An engine with its generator, 15 kg together, rests on four rubber mounts, and this part links each mount to the set; 400 a year. The datum is the centre of the mount's top face, which is 40 mm across and has an M8 thread 8 mm deep. The set's upright end face is 13 mm from the mount's axis, measured along the crankshaft. It has two M6 threads, 14 mm deep: one 44 mm inward and 36 mm up, the other 31 mm inward and 22 mm up. Weight at 2 g and the engine's firing pulses, taken as 29 N m over mounts 164 mm apart, load each link with about 160 N.

160 N is little for any metal link: 14 mm from the mount's axis, the foot sees only 2.2 N m. Screw lengths therefore set the sizes. I mill the foot from 6061-T6, since 400 a year need no casting tool.

Seen along the crankshaft it is a flat pad that rises into an upright lug. The pad is 12.5 mm thick, so a stock M8 × 20 screw engages 7.5 mm of the mount's 8 mm thread and can't bottom. The foot is 26 mm wide, centred on the mount, and so lies flat against the end face. M6 × 35 screws pass through it and hold by 9 mm.

The inner corner between pad and lug is rounded by 6.5 mm. A groove in each side of the pad, 6 mm high and 4 mm deep, takes out about 5 g and leaves a web 18 mm wide.

CAD program (FreeCAD, mm):

```python
"""Engine foot."""

import FreeCAD as App
import Part
from FreeCAD import Vector

UP = Vector(0, 0, 1)
LEFT = Vector(0, 1, 0)
RIGHT = Vector(0, -1, 0)
BOTH = (1, -1)
CLEAR = {3: 3.4, 4: 4.5, 5: 5.5, 6: 6.6, 8: 9}

ENGINE_FOOT_T = 26
FOOT_BOLTS, FOOT_PAD, FOOT_WEB = [(-44, 36), (-31, 22)], 12.5, 18
FOOT_SIDE = [(25, 0), (25, FOOT_PAD, 3), (-14, FOOT_PAD, 6.5), (-24, 46, 6), (-54, 46, 6), (-54, 24, 6), (-26, 0)]  # from the middle of its rubber mount
# Each hole: at, way, d, depth
FOOT_HOLES = [(Vector(0, 0, 0), UP, CLEAR[8], FOOT_PAD + 1), *[(Vector(x, ENGINE_FOOT_T / 2, z), RIGHT, CLEAR[6], ENGINE_FOOT_T + 1) for x, z in FOOT_BOLTS]]


def block(x, y, z, radius):
    """A box between the limits x, y and z, its edges along Y rounded."""
    box = Part.makeBox(abs(x[1] - x[0]), abs(y[1] - y[0]), abs(z[1] - z[0]), Vector(min(x), min(y), min(z)))
    edges = [e for e in box.Edges if e.BoundBox.XLength < 0.01 and e.BoundBox.ZLength < 0.01]
    return box.makeFillet(radius, edges)


def span(size, middle=0):
    return (middle - size / 2, middle + size / 2)


def across(profile, half):
    """A side view of (x, z) or (x, z, corner radius) drawn out from y = half[0] to half[1]."""
    points = [Vector(p[0], half[0], p[1]) for p in profile]
    solid = Part.Face(Part.makePolygon(points + points[:1])).extrude(LEFT * (half[1] - half[0]))
    for x, z, *radius in profile:
        if radius:
            middle = Vector(x, (half[0] + half[1]) / 2, z)
            corner = [e for e in solid.Edges if e.CenterOfMass.distanceToPoint(middle) < 0.01]
            solid = solid.makeFillet(radius[0], corner)
    return solid


foot = across(FOOT_SIDE, span(ENGINE_FOOT_T))
for s in BOTH:
    foot = foot.cut(block((-16, 20), (s * FOOT_WEB / 2, s * ENGINE_FOOT_T), (3, 9), 2.5))
for at, way, d, depth in FOOT_HOLES:
    foot = foot.cut(Part.makeCylinder(d / 2, depth, at, way))

result = foot
Part.show(result)
```
